In a tracked robot, a hollow sleeve carries the outer end of each track drum and turns a small side track's pulley. A separate shaft runs through it. All positions are from the sleeve's inner end.

- Drum: end wall at 5 to 10 mm, bore 43.8 mm, with four M4 screws from outside on a 54 mm circle.
- Drum bearing 40 × 52 × 7 mm at 17 to 24 mm; its inner ring turns with the sleeve.
- Shaft of 17 mm, on two bearings 17 × 26 × 5 mm, at 0 to 5 and 40 to 45 mm.
- A plain plastic bush, bore 40.2 mm, runs round the sleeve at 31 to 36.5 mm.
- Pulley: hexagonal socket, 36 mm across flats, from 37.5 to 45 mm; three M3 screws on a 33 mm circle hold its web against the end.
- Torque to the pulley up to 24 N m; at the belt's pitch radius of 63.7 mm this makes a side load of 380 N at 47.5 mm, plus twice the pull of the belt's slack run.
- Eight a year, in grit.

Everything here is round and has to run true about one axis, so the sleeve is turned from bar. I choose 7075: the end threads have only about 2 mm of wall, and a plastic bush runs on the neck.

A 64 mm flange, 5 mm thick, takes the drum's screws. Next comes a 43.5 mm shoulder that touches only the inner ring of the drum bearing. Its seat is 40.01 mm for a press fit; beyond it the neck drops to 39.9, so the ring slides freely until the last 8 mm.

Inside, two seats of 25.99 mm hold the shaft's bearings. The 23 mm bore between them stops both outer rings and clears the shaft by 3 mm.

Six flats, 35.94 mm across and 8 mm long, carry the torque at under 4 MPa of shear, before the screw holes. The hexagon's corners lie over the three M3 threads, where the wall is needed most.

CAD program (build123d, mm):

```python
"""Drum sleeve. Six flats on its end drive the root pulley."""

import math
from build123d import *

def circle(radius, count, start=0):
    return [(radius * math.cos(a), radius * math.sin(a)) for a in (math.radians(start + k * 360 / count) for k in range(count))]


PITCH = {2: 0.4, 2.5: 0.45, 3: 0.5, 4: 0.7, 5: 0.8, 6: 1}
LEAD_IN = 0.4
SLEEVE_AT = 195
SLEEVE_END = 240
SIDE_IN = 212
B6808, B6803, B6800 = (40, 52, 7), (17, 26, 5), (10, 19, 5)
SEAT_6803 = B6803[1] - 0.01
JOURNAL_6808, JOURNAL_6800 = (size[0] + 0.01 for size in (B6808, B6800))  # k5
SHOULDER_6808 = 43.5
LIP_6803 = 23
SLEEVE_HOLES, SLEEVE_END_HOLES = circle(27, 4, 45), circle(16.5, 3, 90)
SLEEVE_NECK, SLEEVE_HEX = B6808[0] - 0.1, 36
SLEEVE = [(64, 5), (SHOULDER_6808, SIDE_IN - SLEEVE_AT - 5), (JOURNAL_6808, 8), (SLEEVE_NECK, SLEEVE_END - SIDE_IN - 8)], [(SEAT_6803, B6803[2]), (LIP_6803, 35), (SEAT_6803, B6803[2])], 0
ROOT_WEB = (7.5, 3)
DOWN = (Align.CENTER, Align.CENTER, Align.MAX)
FLIP = Rot(180, 0, 0)


def over(points, z=0, frame=Location()):
    """Places for holes or screws that go down from the level z."""
    return [frame * Pos(x, y, z) for x, y in points]


def under(points, z=0, frame=Location()):
    """Places for holes or screws that go up from the level z."""
    return [frame * Pos(x, y, z) * FLIP for x, y in points]


def drilled(places, d, depth):
    with Locations(*places):
        Cylinder(d / 2, depth, align=DOWN, mode=Mode.SUBTRACT)


def tapped(places, m, depth):
    """A blind thread, drilled three pitches deeper."""
    drilled(places, m, depth)
    drilled(places, m - PITCH[m], depth + 3 * PITCH[m])


def stepped(steps, z, side):
    """The (r, z) corners along a stepped outside (side 1) or bore (side -1), with its edges chamfered."""
    points = []
    for k, (d, length) in enumerate(steps):
        r = d / 2
        before, after = (side * (d - steps[n][0]) if 0 <= n < len(steps) else 9 for n in (k - 1, k + 1))
        low, high = (LEAD_IN * (step > 1.5 and length > 2 and d > 4) for step in (before, after))
        points += [(r - side * low, z), (r, z + low)] if low else [(r, z)]
        z += length
        points += [(r, z - high), (r - side * high, z)] if high else [(r, z)]
    return points


def half_section(outside, bore, start):
    """Outside and inside of a turned piece, both from its lower end up; a short bore is blind."""
    outer, inner = stepped(outside, start, 1), stepped(bore, start, -1)
    if not inner:
        inner = [(0, start), (0, outer[-1][1])]
    elif inner[-1][1] < outer[-1][1] - 0.01:
        floor = inner[-1][1]
        inner = [p for p in inner if p[1] < floor - 1] + [(bore[-1][0] / 2, floor), (0, floor), (0, outer[-1][1])]
    return outer, inner


def turned(steps):
    outer, inner = half_section(*steps)
    with BuildSketch(Plane.XZ) as section:
        Polygon(*outer, *inner[::-1], align=None)
    return section.sketch


SLEEVE_FLANGE_TAPS, SLEEVE_END_TAPS = (under(SLEEVE_HOLES), 4, SLEEVE[0][0][1]), (over(SLEEVE_END_HOLES, SLEEVE_END - SLEEVE_AT), 3, 9)
SLEEVE_PLAY, SLEEVE_FLATS = 0.06, ROOT_WEB[0] + 0.5


def sleeve_hexagon(play=0):
    """Its corners lie over the sleeve's three screws."""
    with BuildSketch() as hexagon:
        RegularPolygon((SLEEVE_HEX - play) / 2, 6, major_radius=False, rotation=30)
    return hexagon.sketch


with BuildPart() as sleeve:
    revolve(turned(SLEEVE), axis=Axis.Z)
    with BuildSketch(Plane.XY.offset(SLEEVE_END - SLEEVE_AT)):
        Circle(B6808[0])
        add(sleeve_hexagon(SLEEVE_PLAY), mode=Mode.SUBTRACT)
    extrude(amount=-SLEEVE_FLATS, mode=Mode.SUBTRACT)
    drilled(*SLEEVE_FLANGE_TAPS)
    tapped(*SLEEVE_END_TAPS)

result = sleeve.part
```
